- Cools a quadcopter's motor-control board from below.
- Datum: centre of the board's underside; y fore and aft, heights measured down, mm.
- The board loses about 12 W in normal flight and 25 W for four minutes. Above 120 °C it turns the motors down. Its small parts stand out below, and a soft 1.6 mm thermal pad, insulating and adhesive on both faces, covers them and holds the sink.
- A deck lies 6.6 mm down. The board moves a little on rubber mounts.
- Mounts and nuts, 6.4 mm across at most, fill the corners at (±15.25, ±15.25).
- Live solder joints: 1.8 mm holes at x = ±19.2, and two 3.8 mm holes at y = 23.5. Metal must not touch them.
- Air can pass fore and aft.
- 2,000 a year.

After the pad, 5 mm of height is left. The sink takes 4.4 mm of it, a 1.2 mm base with 3.2 mm fins, and keeps 0.6 mm off the deck for the board's movement. That is enough for 12 W but not for 25 W, as the sums below show.

Twelve fins, 1 mm thick with 2 mm gaps, run fore and aft with the air. Such a profile is extruded in 6063 aluminium and sawn to 40 mm; at 34 mm wide it stays 1.3 mm clear of the motor holes and 1.6 mm of the battery holes. The corners are then milled away to 11.7 mm from the centre lines, which clears the mounts. Their 2.5 mm inner radius suits an end mill.

The surface is about 38 cm². If moving air takes 50 W/m²K, 12 W warms it by some 63 K. That is an estimate to be tested. By the same sum 25 W warms it by some 132 K, and four minutes is not short enough to help, as the 7 g sink settles in about two. The pad, at 6 W/mK, adds some 6 K. In air at 25 °C the board would then reach about 163 °C, 43 K above the point where it turns the motors down. So the sink does not meet the 25 W; it holds about 17 W. Closer fins are no sure cure: 0.8 mm thick with 1 mm gaps they give about 54 cm² and still 123 °C, even if such narrow gaps did not slow the air.

The lead engineer must therefore choose before the sink is made:
- Set the board 3 mm higher, on spacers no wider than the mounts and with M3 screws 35 mm long instead of 30 mm. The foam tape between its capacitor and the deck must then be 7 mm thick instead of 4 mm, or the capacitor hangs on its legs. Fins of 6.2 mm then fit and give about 64 cm²; 25 W warms the sink by some 78 K, and the board reaches about 109 °C. In air above about 36 °C it would still turn the motors down.
- Or keep the height and hold the board's loss to about 17 W, which gives up the 25 W.

The first is advised, as it keeps the 25 W. Until the board is raised, the fins stay at 3.2 mm, and at 25 W the board will turn the motors down in flight. Black anodising helps it radiate.

The part in CadQuery (millimetres):

```python
"""Board heat sink. z points up; z = 0 is the sink's upper face, 1.6 mm below the board's underside."""

import cadquery as cq

SINK_W, SINK_L, SINK_BASE, SINK_FIN, SINK_FIN_H, SINK_PITCH = 34, 40, 1.2, 1, 3.2, 3  # under the power board, its fins fore and aft
SINK_NOTCH = 11.7
SINK_NOTCH_R = 2.5


def sink_section():
    """The base's face is at z = 0, and the fins hang below it."""
    slots = (
        cq.Workplane("XZ", origin=(0, 0, -SINK_BASE - SINK_FIN_H / 2))
        .rarray(SINK_PITCH, 1, SINK_W // SINK_PITCH, 1)
        .rect(SINK_PITCH - SINK_FIN, SINK_FIN_H)
        .extrude(SINK_L / 2, both=True)
    )
    return (
        cq.Workplane("XY", origin=(0, 0, -(SINK_BASE + SINK_FIN_H) / 2))
        .box(SINK_W, SINK_L, SINK_BASE + SINK_FIN_H)
        .cut(slots)
        .edges("|Y")
        .fillet(0.4)
    )


def sink_notches():
    """Blocks centred on the sink's four corners, each reaching in to SINK_NOTCH."""
    return (
        cq.Workplane("XY")
        .rarray(SINK_W, SINK_L, 2, 2)
        .rect(SINK_W - 2 * SINK_NOTCH, SINK_L - 2 * SINK_NOTCH)
        .extrude(-SINK_BASE - SINK_FIN_H)
        .edges("|Z")
        .fillet(SINK_NOTCH_R)
    )


result = sink_section().cut(sink_notches())
```
